- The part holds a cable clamp behind two motors on a robot's elbow, so that the cables can rise to the motors' sockets.
- Datum: the flat rear face of a gear cover, on its centre line. Measure backward and down from there.
- Fixing: two M8 threads in that face, 112 mm down and 24 mm to each side.
- Clamp: its boss has an M8 thread and a flat end that faces the cover, on the centre line, 262 mm back and 106 mm down.
- Two motors, 115 mm square, stand on the cover 90 mm to each side of the centre line and reach 190 mm back; their undersides are 57.5 mm down.
- The moving cables pull with up to 100 N in any direction, 45 mm behind the boss's end.
- Assembly by hand; workshop dust and splashes.
- Annual quantity 400.

Both fixings face along the same line, 262 mm apart, with motors above the space between. One strip with a leg bent down at each end joins them. It is laser-cut and bent from S235, tumbled and powder coated.

The strip's top lies 76 mm down, which leaves 18.5 mm under the motors. The front leg is 54 mm high with two 9 mm holes, the rear leg 48 mm with one. Both bends have a 6 mm inside radius, equal to the thickness. The strip also has round holes of 36 and 56 mm.

Thickness comes from the cable pull. It acts 307 mm from the cover, so the moment is 31 N m. Across the front holes 82 mm of the 100 mm width remain, and 30,700 / (82 × 6² / 6) gives 62 MPa at most. At the 56 mm hole the lever is only 112 mm, and the stress is 42 MPa.

CAD program (CadQuery, mm):

```python
"""Elbow bracket, drawn upside down: y runs backward from the cover's face, and z downward from the strip's top, 76 mm below the cover's centre line."""

import cadquery as cq

ELBOW_BRACKET_SCREWS = [(-24, -112), (24, -112)]

BRACKET_THICK = BEND_R = 6
BEND_OUT = BRACKET_THICK + BEND_R

ELBOW_BRACKET_WIDTH = 100
ELBOW_BRACKET_LENGTH, ELBOW_BRACKET_TOP, ELBOW_CLAMP_DROP = 262, -76, 30
SCREW_LEG_HEIGHT, CLAMP_LEG_HEIGHT = 54, 48

# The bent strip, seen from the side
bracket = (
    cq.Workplane("YZ")
    .moveTo(0, SCREW_LEG_HEIGHT)
    .lineTo(0, BEND_OUT)
    .tangentArcPoint((BEND_OUT, -BEND_OUT))
    .lineTo(ELBOW_BRACKET_LENGTH - BEND_OUT, 0)
    .tangentArcPoint((BEND_OUT, BEND_OUT))
    .lineTo(ELBOW_BRACKET_LENGTH, CLAMP_LEG_HEIGHT)
    .lineTo(ELBOW_BRACKET_LENGTH - BRACKET_THICK, CLAMP_LEG_HEIGHT)
    .lineTo(ELBOW_BRACKET_LENGTH - BRACKET_THICK, BEND_OUT)
    .tangentArcPoint((-BEND_R, -BEND_R))
    .lineTo(BEND_OUT, BRACKET_THICK)
    .tangentArcPoint((-BEND_R, BEND_R))
    .lineTo(BRACKET_THICK, SCREW_LEG_HEIGHT)
    .close()
    .extrude(ELBOW_BRACKET_WIDTH / 2, both=True)
)

# Round windows in the flat
bracket = (
    bracket.copyWorkplane(cq.Workplane("XY"))
    .moveTo(0, 130).circle(36 / 2)
    .moveTo(0, 195).circle(56 / 2)
    .cutBlind(BRACKET_THICK)
)

# Screw holes in the front leg
bracket = (
    bracket.copyWorkplane(cq.Workplane("XZ"))
    .pushPoints([(x, ELBOW_BRACKET_TOP - z) for x, z in ELBOW_BRACKET_SCREWS])
    .circle(9 / 2)
    .cutBlind(-BRACKET_THICK)
)

# Clamp hole in the back leg
result = (
    bracket.copyWorkplane(cq.Workplane("XZ", origin=(0, ELBOW_BRACKET_LENGTH, 0)))
    .moveTo(0, ELBOW_CLAMP_DROP)
    .circle(9 / 2)
    .cutBlind(BRACKET_THICK)
)
```
